This is the left frame side of a model aircraft's retractable landing gear; 400 a year. Sizes run from the mid-plane (out), mounting face (deep) and bottom edge (high).

- Inner face: 13 out.
- Airframe: M4 screws 34 out, 33.5 and 69.5 high.
- Leg axle: 6 mm, 13 deep, 29 high.
- Actuator journal: 5 mm, 30.5 deep, 125.5 high, ending 16.5 out. The actuator's case has a 9.75 mm radius.
- Drive pin, 5 mm: on a 15 mm radius about the axle, 45 degrees either side of straight back, then radially to 20.5 mm.
- Three 5.94 mm spacers, ends 14.6 out, M3 countersunk screws: (deep, high) 8, 5; 33, 5; 34.2, 61.
- Cam block on the mounting face: M3 at 18.8 out, 22.8 and 29.3 high; 2.96 mm spigot, 2.5 long, 48 high.

On landing the drive pin presses 417 N square to a radial run, the axle about 1 kN. The actuator pulls 121 N. Outdoor use; weight matters.

The plate must hold an axle, a slot and a mounting flange in true relation, so I mill it in one piece from 6061-T6 and anodise it. The web is 4 mm and the flange 3.5 mm. On landing the 5 mm pin bears on the slot with 417 / (3.7 × 5) = 23 MPa, and the axle on its hole with about 50 MPa; plain aluminium takes both. The slot is 5.1 mm wide, with a lead-in chamfer inside.

The actuator pulls only 121 N, so the arm up to its journal is opened into two bars, 3.5 and 4.2 mm wide. A 3 mm boss inside the tip lengthens the journal's hole to 7 mm and still leaves 0.25 mm to the case. Two more windows lighten the web above and below the axle.

The spacers sit in 6 mm pockets 1.6 mm deep, so they locate the plates too. The cam block's screws go into tapped holes in the flange, beside a reamed 3 mm hole for its spigot.

CAD program (CadQuery, mm):

```python
"""Left plate."""

from math import atan2, cos, degrees, hypot, radians, sin, sqrt, tan
import cadquery as cq

GAP = 26
PLATE_T = 4
PLATE_DEPTH = 38
FLANGE_SPAN = 80
FLANGE_T = 3.5
FLANGE_H = 76.5
FLANGE_R = 5
LOBE_ROOT_X = 21
LOBE_ANGLE = 62
LOBE_R = 4
STEP_Z = 58.5
BLEND_R = 4
ARM_ROOT_Y = 10.5
ARM_ROOT_Z = 68
ARM_TIP_R = 5
ARM_BARS = (3.5, 4.2)  # front, back
WINDOW_R = 2.5
ARM_BOSS_R, ARM_BOSS_H = 4.5, 3
LIGHTENING_Y, LIGHTENING_Z = (7, 18.5), (12, 52.5)  # a window below and above the pivot
PIVOT_BRIDGE, LOCK_BAR = 15, 3.5  # what the windows leave at the pivot and beside the lock
BACK_RELIEF, BACK_RELIEF_Z = 4.5, (10, 48.5)  # the back edge steps in behind the slot
MOUNT_D = 4.2  # airframe face: two M4 screws, 36 apart
MOUNT_X = 34
MOUNT_Z = (33.5, 69.5)
TOOLING_HOLE = (15.5, 58)
TOOLING_D = 3
LEAD_IN = 0.3
POST_D = 6
POST_SEAT = 1.6  # pilot for the spacers
SPACERS = ((8, 5), (34.2, 61), (33, 5))
M3 = 3
M3_CLEAR = 3.2
SUNK_HEAD_D = 6.72  # ISO 10642 M3
AXLE_D = 6  # H7 in the plates
PIVOT = (13, 29)  # of the trunnion
HANGER = (30.5, 125.5)  # of the actuator
SWING = 90
SLOT_W = 5.1
SLOT_R = 15
LOCK_R = 20.5
SLOT_BLEND_R = 1.5
CAM_X = 18.8
CAM_SCREW_Z = (22.8, 29.3)
CAM_SPIGOT_D = 3
CAM_SPIGOT_Z = 48
HANGER_D = 5


def polar(radius, angle, centre=(0, 0)):
    return centre[0] + radius * cos(radians(angle)), centre[1] + radius * sin(radians(angle))


INNER_X = GAP / 2
OUTER_X = INNER_X + PLATE_T


def corners(body, *points):
    """The edges along x of a body at these points in (y, z)."""
    return body.edges("|X").filter(
        lambda e: any(hypot(e.Center().y - y, e.Center().z - z) < 0.01 for y, z in points)
    )


def tangent_point(start, centre, radius, side):
    """Where a line from start touches a circle; side 1 leaves the circle on its right."""
    way = degrees(atan2(start[1] - centre[1], start[0] - centre[0]))
    distance = hypot(start[0] - centre[0], start[1] - centre[1])
    return polar(radius, way - side * degrees(atan2(sqrt(distance**2 - radius**2), radius)), centre)


ARM_FRONT = (ARM_ROOT_Y, STEP_Z), tangent_point((ARM_ROOT_Y, STEP_Z), HANGER, ARM_TIP_R, 1)
ARM_BACK = (PLATE_DEPTH, ARM_ROOT_Z), tangent_point((PLATE_DEPTH, ARM_ROOT_Z), HANGER, ARM_TIP_R, -1)


def inside():
    return cq.Workplane("YZ", origin=(INNER_X, 0, 0))


def make_web():
    """The side plate, drawn in (y, z)."""
    low, high = BACK_RELIEF_Z
    back = (
        (PLATE_DEPTH, 0),
        (PLATE_DEPTH, low),
        (PLATE_DEPTH - BACK_RELIEF, low + BACK_RELIEF),
        (PLATE_DEPTH - BACK_RELIEF, high - BACK_RELIEF),
        (PLATE_DEPTH, high),
    )
    web = (
        inside()
        .polyline([ARM_FRONT[1], ARM_FRONT[0], (0, STEP_Z), (0, 0), *back, *ARM_BACK])
        .threePointArc(polar(ARM_TIP_R, 90, HANGER), ARM_FRONT[1])
        .close()
        .extrude(PLATE_T)
    )
    return corners(web, ARM_FRONT[0], *back).fillet(BLEND_R)


def window_outlines():
    """The opening that leaves the arm as two bars, and the two lightening windows."""
    (front_y, front_slope), (back_y, back_slope) = [
        (a[0] + slope * (ARM_ROOT_Z - a[1]) + bar * hypot(1, slope), slope)
        for (a, b), bar in ((ARM_FRONT, ARM_BARS[0]), (ARM_BACK, -ARM_BARS[1]))
        for slope in [(b[0] - a[0]) / (b[1] - a[1])]
    ]
    rise = (back_y - front_y) / (front_slope - back_slope)
    apex = (front_y + rise * front_slope, ARM_ROOT_Z + rise)
    (near, far), (bottom, top) = LIGHTENING_Y, LIGHTENING_Z
    below, above = PIVOT[1] - PIVOT_BRIDGE / 2, PIVOT[1] + PIVOT_BRIDGE / 2
    knee = PIVOT[1] + far - PIVOT[0] + (SLOT_W / 2 + LOCK_BAR) * sqrt(2)
    return (
        [(front_y, ARM_ROOT_Z), (back_y, ARM_ROOT_Z), apex],
        [(near, above), (far, above), (far, knee), (far + top - knee, top), (near, top)],
        [(near, bottom), (far, bottom), (far, below), (near, below)],
    )


def make_slot():
    """An arc about the pivot, which swings the leg, and a radial run at each end, which locks it."""
    half = SLOT_W / 2
    inner_r, outer_r = SLOT_R - half, SLOT_R + half
    fork = sqrt(outer_r**2 - half**2)  # where the radial runs leave the arc
    bend = half / sqrt(2)

    def run(side, along, across):
        """A point of a radial run; across is positive away from the arc."""
        angle = side * SWING / 2
        return polar(across, angle + side * 90, polar(along, angle, PIVOT))

    slot = (
        inside()
        .moveTo(*run(-1, inner_r, 0))
        .threePointArc(polar(inner_r, 0, PIVOT), run(1, inner_r, 0))
        .threePointArc(run(1, SLOT_R - bend, bend), run(1, SLOT_R, half))
        .lineTo(*run(1, LOCK_R, half))
        .threePointArc(run(1, LOCK_R + half, 0), run(1, LOCK_R, -half))
        .lineTo(*run(1, fork, -half))
        .threePointArc(polar(outer_r, 0, PIVOT), run(-1, fork, -half))
        .lineTo(*run(-1, LOCK_R, -half))
        .threePointArc(run(-1, LOCK_R + half, 0), run(-1, LOCK_R, half))
        .lineTo(*run(-1, SLOT_R, half))
        .threePointArc(run(-1, SLOT_R - bend, bend), run(-1, inner_r, 0))
        .close()
        .extrude(PLATE_T)
    )
    return corners(slot, run(1, fork, -half), run(-1, fork, -half)).fillet(SLOT_BLEND_R)


def make_flange():
    """The right flange, drawn from the front in (x, z)."""
    root = (LOBE_ROOT_X, STEP_Z)
    shoulder = (LOBE_ROOT_X + (FLANGE_H - STEP_Z) / tan(radians(LOBE_ANGLE)), FLANGE_H)
    outer = (FLANGE_SPAN / 2, 0), (FLANGE_SPAN / 2, FLANGE_H)
    return (
        cq.Workplane("XZ")
        .polyline([(INNER_X, 0), *outer, shoulder, root, (INNER_X, STEP_Z)])
        .close()
        .extrude(-FLANGE_T)
        .edges("|Y")
        .filter(lambda e: LOBE_ROOT_X - 1 < e.Center().x < FLANGE_SPAN / 2 - 1)
        .fillet(LOBE_R)
        .edges("|Y and >X")
        .fillet(FLANGE_R)
    )


def make_right_plate():
    plate = make_web().cut(make_slot())
    slot_rim = plate.faces("<X").val().innerWires()[0].Edges()
    plate = plate.newObject(slot_rim).chamfer(LEAD_IN)

    boss = (
        cq.Workplane("YZ", origin=(INNER_X - ARM_BOSS_H, 0, 0))
        .pushPoints([HANGER])
        .circle(ARM_BOSS_R)
        .extrude(ARM_BOSS_H)
        .faces("<X")
        .edges()
        .chamfer(LEAD_IN)
    )
    plate = plate.union(make_flange()).union(boss)

    for outline in window_outlines():
        window = inside().polyline(outline).close().extrude(PLATE_T).edges("|X").fillet(WINDOW_R)
        plate = plate.cut(window)

    plate = (
        plate.copyWorkplane(cq.Workplane("YZ", origin=(OUTER_X, 0, 0)))
        .pushPoints(SPACERS)
        .cskHole(M3_CLEAR, SUNK_HEAD_D, 90)
        .pushPoints([PIVOT])
        .cskHole(AXLE_D, AXLE_D + 2 * LEAD_IN, 90)
        .pushPoints([TOOLING_HOLE])
        .hole(TOOLING_D)
        .pushPoints([HANGER])
        .cskHole(HANGER_D, HANGER_D + 2 * LEAD_IN, 90)
    )
    plate = plate.copyWorkplane(inside()).pushPoints(SPACERS).circle(POST_D / 2).cutBlind(POST_SEAT)
    plate = (
        plate.edges("%CIRCLE")
        .filter(
            lambda e: abs(e.Center().x - INNER_X) < 0.001
            and round(e.radius(), 3) in (POST_D / 2, AXLE_D / 2)
        )
        .chamfer(LEAD_IN)
    )
    plate = plate.faces("<X").edges(cq.selectors.RadiusNthSelector(0)).chamfer(LEAD_IN)

    return (
        plate.copyWorkplane(cq.Workplane("XZ"))
        .pushPoints([(MOUNT_X, z) for z in MOUNT_Z])
        .cskHole(MOUNT_D, MOUNT_D + 2 * LEAD_IN, 90)
        .pushPoints([(CAM_X, z) for z in CAM_SCREW_Z])  # M3 threads, for the cam block
        .hole(M3)
    )


result = (
    make_right_plate()
    .mirror("YZ")
    .copyWorkplane(cq.Workplane("XZ"))
    .pushPoints([(-CAM_X, CAM_SPIGOT_Z)])
    .cskHole(CAM_SPIGOT_D, CAM_SPIGOT_D + 2 * LEAD_IN, 90)
)
```
